- Base frame of a 75 kg indoor robot; 100 a year.
- Datum: floor under the centre; x across, y rearward, mm.
- Castors: M10 stems, seats 88 high at (±86, −194) and (±116, 192). Each sweeps a radius of 60 and may carry 370 N.
- Battery: 182 × 244 × 233, 22 kg, centred, low; slides out rearward.
- Drives fill |x| > 100, |y| < 63; tyres |x| 176–221, |y| < 75.
- Feet at height 44.8: M6 at (±176, ±110), (±151.7, −110) and (±111.8, 82/98). 3 mm pins stand (6, 12.5) and (−6, −12.5) from (±111.8, 90).
- Screws at 44.8: M5 (±195, ±92/±111), (±30, 148); M4 (±97.5, ±113).
- Screws at 92.8: M5 (±103, −143/−167); M4 (±70, −149), (±107.5, 149), (±62, −224), (±143, 184), (−126, −190), the last for the earth wire.
- Skirt's inside radius: 248.5. At the back, for |x| < 118, a flat door frame instead, its inner face at y = 216.8.

The battery wants to be low and the castors need 88 mm above the floor, so one sheet is folded to a hat section: a tub with its floor at 40 mm between two raised ledges. Four bends replace a welded frame.

I use 4.76 mm mild steel, laser-cut, folded and powder-coated. The seats of the earth screw and of the metal parts screwed on are masked bare, so that all are earthed. A castor stands 63 mm from the tub's wall, and its wheel can swing 25 mm further out; over 100 mm of ledge, 370 N there bends it to about 86 MPa. The sheet also takes the M4 and M5 threads directly.

The tub's walls stand 131 mm from the centre and their lower bend is round, so all four castors clear them by 3 mm or more as they swing. Stepped notches at the sides let in motors and tyres. The rear ledge is cut open 186 mm wide for the 182 mm battery, and a 100 mm tongue of floor runs on into the opening to take the two screws behind it. But a rear castor that trails inward blocks the battery: it reaches 35 mm into its way, and its 70 mm wheel stands 25 mm higher than the battery's base. So the service instructions must say that the robot is first rolled 200 mm straight ahead, which turns both rear castors out of the way. The pin holes are reamed after folding, because they set the direction of the wheels. The holes at y = ±110 to ±113 and −143 lie only 5 to 8 mm from the start of a bend, less than twice the sheet's thickness, and folding would draw them out of shape; they too are drilled, and where needed tapped, after it. The model draws all holes as the finished part has them, and its comments mark those to be made after folding; the laser's file leaves these out.

The model, in build123d:

```python
"""Chassis. A tub for the battery between two raised ledges for the castors; the battery slides out through the rear one."""

import math
from build123d import *

CHASSIS_T = 4.76
CARRIER_T = 12.7
CLEAR = {2: 2.4, 3: 3.4, 4: 4.5, 5: 5.5, 6: 6.6, 8: 9, 10: 11}
SIDES = (1, -1)  # left, right
BASE_R, DECK_Z = 250, 388
FRONT_STRIP = dict(half=20, wing=38.5, arm=86, edge=22.5, screw=29, top=(70, 226), foot=(62, 224))
REAR_STRIP = dict(half=118, wing=136.5, arm=170, edge=120.5, screw=127.4, top=(86, 209), foot=(143, 184))
TUB_Z, TUB_IN, TUB_HALF, TUB_R = 40, 126, 203, 244
MOTOR_NOTCH, WHEEL_NOTCH = (98, 66), (165, 80)  # from this x outward, and half as long
CASTOR_H = 88
CASTORS = {"front left": (86, -194, 20), "front right": (-86, -194, 90),  # x, y, way it trails
           "rear left": (116, 192, 102), "rear right": (-116, 192, 90)}  # the battery passes between these two while they trail fore or aft
GATE, TONGUE, LEDGE_BACK = (93, 118), (50, 160), 214  # the way out through the rear ledge, and the floor that runs on into it: half width and y
SKIRT_RAIL_SCREWS = [(195, s * y) for s in SIDES for y in (92, 111)]
UPRIGHT_X = 176
UPRIGHT_Y = 110
UPRIGHTS = [(sx * UPRIGHT_X, sy * UPRIGHT_Y) for sx in SIDES for sy in SIDES]
DRIVE_X = 158
CARRIER_X = DRIVE_X - CARRIER_T / 2
CARRIAGE = (61.4, 47, 24)
RAIL_X = DRIVE_X - CARRIER_T - CARRIAGE[2]
RAIL_Y = 90
RAIL_POST, RAIL_POST_PITCH = (19.05, 31.75), 16
RAIL_POST_X = RAIL_X - RAIL_POST[0] / 2
RAIL_DOWEL = (3, 10)
RAIL_DOWEL_AT = (6, 12.5)
BUFFER_Y = -110
BAR_Y = -155
BAR_BLOCK_X = 103
BAR_BLOCK_PITCH = 24
BATTERY = (182, 244, 233)
KEEPER_SCREWS = [(s * 30, 148) for s in SIDES]
PEG_D = 12
PEGS = [(sx * (BATTERY[0] + PEG_D + 1) / 2, sy * 113) for sx in SIDES for sy in SIDES]
CHASSIS_EARTH = (-126, -190)
COVER_SCREW = (70, 149)
COVER_LEG = (95, 120)
DOWN = (Align.CENTER, Align.CENTER, Align.MAX)


def folded(plane, corners, t):
    """Section of bent sheet: the corners lie on one face, the metal is on their left, the inside radius is t."""
    points = [Vector(*c) for c in corners]
    ways = [(b - a).normalized() for a, b in zip(points, points[1:])]
    lefts = [Vector(-w.Y, w.X) for w in ways]
    with BuildSketch(plane) as section:
        with BuildLine():
            for off in (0, t):
                start = points[0] + lefts[0] * off
                for corner, a, b, m, n in zip(points[1:], ways, ways[1:], lefts, lefts[1:]):
                    hand = math.copysign(1, a.cross(b).Z)
                    back = (2 * t if hand > 0 else t) * math.tan(math.radians(a.get_angle(b)) / 2)
                    enter, leave = corner - a * back + m * off, corner + b * back + n * off
                    Line(start, enter)
                    TangentArc(enter, leave, tangent=a)
                    start = leave
                Line(start, points[-1] + lefts[-1] * off)
            Line(points[0], points[0] + lefts[0] * t)
            Line(points[-1], points[-1] + lefts[-1] * t)
        make_face()
    return section.sketch


def holes(places, d, depth=None):
    """Drills down from each place: right through, or so deep."""
    with Locations(*places):
        if depth is None:
            Hole(d / 2)
        else:
            Cylinder(d / 2, depth, align=DOWN, mode=Mode.SUBTRACT)


STRIPS = ((FRONT_STRIP, -1), (REAR_STRIP, 1))
STRIP_FOOT_SCREWS = [(s * strip["foot"][0], end * strip["foot"][1]) for strip, end in STRIPS for s in SIDES]
COVER_SCREWS = [(s * x, y) for x, y in ((COVER_SCREW[0], -COVER_SCREW[1]), (sum(COVER_LEG) / 2, COVER_SCREW[1])) for s in SIDES]
RAIL_POST_BOLTS = [(RAIL_POST_X, RAIL_Y + s * RAIL_POST_PITCH / 2) for s in SIDES]
RAIL_DOWELS = [(s * RAIL_DOWEL_AT[0], s * RAIL_DOWEL_AT[1]) for s in SIDES]
TUB_DOWELS = [(s * RAIL_POST_X + x, RAIL_Y + y) for x, y in RAIL_DOWELS for s in SIDES]
BAR_BLOCK_SCREWS = [(sx * BAR_BLOCK_X, BAR_Y + sy * BAR_BLOCK_PITCH / 2) for sx in SIDES for sy in SIDES]
TUB_THREADS = [(s * x, y) for x, y in SKIRT_RAIL_SCREWS for s in SIDES] + KEEPER_SCREWS

wall = TUB_IN + CHASSIS_T
with BuildPart() as chassis:
    extrude(folded(Plane.YZ, [(-BASE_R, CASTOR_H), (-wall, CASTOR_H), (-wall, TUB_Z), (wall, TUB_Z), (wall, CASTOR_H), (BASE_R, CASTOR_H)], CHASSIS_T), BASE_R, both=True)
    with BuildSketch() as plan:
        Circle(TUB_R)
        Rectangle(2 * TUB_HALF, 2 * BASE_R, mode=Mode.INTERSECT)
        for x, half in (MOTOR_NOTCH, WHEEL_NOTCH):
            with Locations(*[(s * (x + BASE_R / 2), 0) for s in SIDES]):
                Rectangle(BASE_R, 2 * half, mode=Mode.SUBTRACT)
        fillet([v for v in plan.vertices() if abs(v.Y) < TUB_IN], 6)
        for half, y in (GATE, (BASE_R, LEDGE_BACK)):
            with Locations((0, y)):
                Rectangle(2 * half, BASE_R, align=(Align.CENTER, Align.MIN), mode=Mode.SUBTRACT)
    extrude(amount=DECK_Z, mode=Mode.INTERSECT)
    with BuildSketch(Plane.XY.offset(TUB_Z)):
        RectangleRounded(2 * TONGUE[0], TONGUE[1], 6, align=(Align.CENTER, Align.MIN))
    extrude(amount=CHASSIS_T)
    holes([(x, y) for x, y, _ in CASTORS.values()], CLEAR[10])
    holes(UPRIGHTS + [(s * x, y) for x, y in RAIL_POST_BOLTS + [(CARRIER_X, BUFFER_Y)] for s in SIDES], CLEAR[6])  # after folding: those at y = ±110
    holes(TUB_DOWELS, RAIL_DOWEL[0])  # after folding: all, reamed
    holes(TUB_THREADS + BAR_BLOCK_SCREWS, 5)  # after folding: those at y = ±111 and -143, drilled and tapped
    holes(COVER_SCREWS + STRIP_FOOT_SCREWS + PEGS + [CHASSIS_EARTH], 4)  # after folding: the pegs', at y = ±113, drilled and tapped

result = chassis.part
```
